A cocked wire clamp needs a latch that the incoming wire trips with no more than 8 N. Lengths run outward from the copper bar's middle, heights from the block's underside.

The clamp pulls up with about 31 N through two horns, each 1 mm wide and 6 apart, with tops at 29.1 and tips at 11.1 out. Its fixed toe, 1.3 wide and 0.6 thick, passes 22.7 high, rising inward at 27°, and can carry the latch. The bar's upright stands behind, its face at 10.5 and flat from 19 to 32.6 high; it must stop the wire. A housing rib ends at 10.8 out, up to 18.3 high. Side cheeks 8.2 apart have edges sloping from 13.5 out at 21.1 high to 10.4 at 31.9. Wires of 1.4 to 5.1 mm arrive anywhere between 28.5 high and a roof at 33.7. After release by a button, the latch must re-engage by itself; 600,000 a year.

Tripping lightly and springing back both point to thin, hard strip: 301 stainless, 0.2 mm thick. Stiffness grows with the cube of thickness, so 0.3 mm would be 3.4 times as stiff.

The leaf is a T. Its 5 mm neck passes between the horns, and its 7.8 mm head has shoulders that hold them down. One 10° bend leans the head outward, so it overlaps the horn tips by 0.75 mm. A wire pushes it back flat on the upright, 0.4 mm clear of the tips. The top ends at 32.5 mm, about where the flat of the bar does.

An eye 1.6 × 0.85 mm hangs on the toe, which returns the clamp's pull to the clamp itself. The foot sits between bar and rib, and two side lugs rest on the cheeks' edges.

It is pierced, blanked and bent once, then coated with a bonded PTFE film about 0.01 mm thick, which also covers the shoulders' cut edges, where the horns rub. A bare leaf misses the 8 N asked: a thin wire striking low may need about 12 N. Bending the leaf takes about 7 N of that, friction under the horns' 31 N the other 5. The horns' pull, which straightens the leaning leaf, gives back about 2 N as they slip off, so some 10 N remain, still too many. Thinner strip is no way out: when shaking frees the horns of friction, their pull moves a 0.15 mm leaf 0.6 mm inward and leaves it 0.1 mm of hold on their rounded tips, where 0.2 mm strip keeps 0.35 mm. The film cures the friction instead: at a coefficient of 0.08 the horns take 2.5 N, and the wire needs about 7 + 2.5 − 2 = 7.5 N, with little in hand. Samples must show that the clamp then stays cocked when shaken.

The part in CadQuery (millimetres):

```python
"""Trigger leaf."""

from math import cos, radians, sin, tan
import cadquery as cq

LENGTH = 72
END = LENGTH / 2
PLAY = 0.1
BAR_T = 1.3
BAR_HALF = 10.5
BAR_TOP = 35
ROOF_Z = BAR_TOP - BAR_T
CAGE_W = 8.8
SPRING_T, SPRING_W, LOOP = 0.6, 8, cq.Vector(28.75, 19.4)
BEND_R = 4.5 * SPRING_T  # the clamp's own strip, 0.6 mm thick, takes no tighter bend
HEEL_ANGLE, TOE_ANGLE, LEG_ANGLE, EAR_ANGLE = 23, 27, 2, 46
SOLE_Z = 18.9
SOLE_L = 5
SHIN_L = 6.1
RISE_L = 1.7
TONGUE_ANGLE = 36
FORK_W = 6
OPENING = 5.2
TOE_EYE = (1.6, 1.4, 0.15)
LEAF_T, LEAF_R, LEAF_LEAN = 0.2, 0.9, 10  # bare strip; the PTFE film of 0.01 mm goes on after bending
LEAF_FOOT, LEAF_ROOT, LEAF_LUG, LEAF_TOP = 17.6, 22.6, 27.7, 32.5
LEAF_EYE = (TOE_EYE[0], 0.85, TOE_EYE[2])  # close on the toe, so that a tripped leaf keeps its height


def inward(start, angle, length=None, x=None, z=None):
    """The point reached from start, rising at angle toward the bar's middle, after a length or at an x or z."""
    way = cq.Vector(-cos(radians(angle)), sin(radians(angle)))
    return start + way * (length or ((x - start.x) / way.x if x else (z - start.y) / way.y))


def on_circle(centre, radius, angle):
    return centre + cq.Vector(radius * cos(radians(angle)), radius * sin(radians(angle)))


def flipped(points):
    return [(-x, z) for x, z in reversed(points)]


LOOP_START, LOOP_ARC = -90 - HEEL_ANGLE, 180 + HEEL_ANGLE - LEG_ANGLE
HEEL = inward(on_circle(LOOP, BEND_R, LOOP_START), HEEL_ANGLE, z=SOLE_Z)
SOLE = inward(HEEL, 0, SOLE_L)
UNDER_SOLE = inward(SOLE, TOE_ANGLE - 90, SPRING_T / 2)
LEAF_EYE_Z = inward(UNDER_SOLE, TOE_ANGLE, x=BAR_HALF + LEAF_T).y + LEAF_EYE[1] / 2
VALLEY = inward(on_circle(LOOP, BEND_R, LOOP_START + LOOP_ARC), LEG_ANGLE, SHIN_L)
EAR_ROOT = inward(VALLEY, EAR_ANGLE, RISE_L)
KNEE = inward(EAR_ROOT, EAR_ANGLE, BEND_R * tan(radians(EAR_ANGLE - TONGUE_ANGLE) / 2))
BITE = inward(inward(KNEE, TONGUE_ANGLE + 90, SPRING_T / 2), TONGUE_ANGLE, z=ROOF_Z - OPENING)
EDGE = inward(BITE, TONGUE_ANGLE - 90, SPRING_T / 2)
WRIST = inward(EDGE, TONGUE_ANGLE, PLAY + BEND_R * tan(radians(TONGUE_ANGLE) / 2))
LATCH_Z, LEAF_X = WRIST.y + SPRING_T / 2, BAR_HALF + LEAF_T / 2
LEAF_NECK, LEAF_HEAD, LEAF_SIDE = FORK_W / 2 - 0.5, SPRING_W / 2 - PLAY, CAGE_W / 2 - PLAY / 2
LEAF_OUTLINE = [(1, LEAF_FOOT), (LEAF_HEAD, 22), (LEAF_HEAD, 23.8), (LEAF_NECK, LEAF_LUG - 0.8),
                (LEAF_SIDE, LEAF_LUG - 0.8), (LEAF_SIDE, LEAF_LUG), (LEAF_NECK, LEAF_LUG),  # lugs rest on the cheeks' slanted edges
                (LEAF_NECK, LATCH_Z), (LEAF_HEAD, LATCH_Z), (LEAF_HEAD, 31), (LEAF_NECK, 31.4), (LEAF_NECK, LEAF_TOP)]


def leaf_side(offset):
    """Foot, start and end of the bend, and top of the leaf's line, shifted sideways by offset."""
    root = cq.Vector(LEAF_X, LEAF_ROOT)
    bend = LEAF_R * tan(radians(LEAF_LEAN) / 2)
    leaning = (inward(root, 90 + LEAF_LEAN, bend), inward(root, 90 + LEAF_LEAN, z=LEAF_TOP))
    shifted = [inward(point, 180 + LEAF_LEAN, offset) for point in leaning]
    return [(LEAF_X + offset, LEAF_FOOT), (LEAF_X + offset, LEAF_ROOT - bend)] + [(p.x, p.y) for p in shifted]


back, front = leaf_side(-LEAF_T / 2), leaf_side(LEAF_T / 2)
strip = (
    cq.Workplane("XZ")
    .moveTo(*back[0])
    .lineTo(*back[1])
    .tangentArcPoint(back[2], relative=False)
    .lineTo(*back[3])
    .lineTo(*front[3])
    .lineTo(*front[2])
    .tangentArcPoint(front[1], relative=False)
    .lineTo(*front[0])
    .close()
    .extrude(CAGE_W / 2, both=True)
)

outline = (
    cq.Workplane("YZ")
    .polyline(LEAF_OUTLINE + flipped(LEAF_OUTLINE))
    .close()
    .extrude(END)
    .edges("|X")
    .fillet(LEAF_T)
)
eye = (
    cq.Workplane("YZ")
    .center(0, LEAF_EYE_Z)
    .rect(LEAF_EYE[0], LEAF_EYE[1])
    .extrude(END)
    .edges("|X")
    .fillet(LEAF_EYE[2])
)

result = strip.intersect(outline).cut(eye)
```
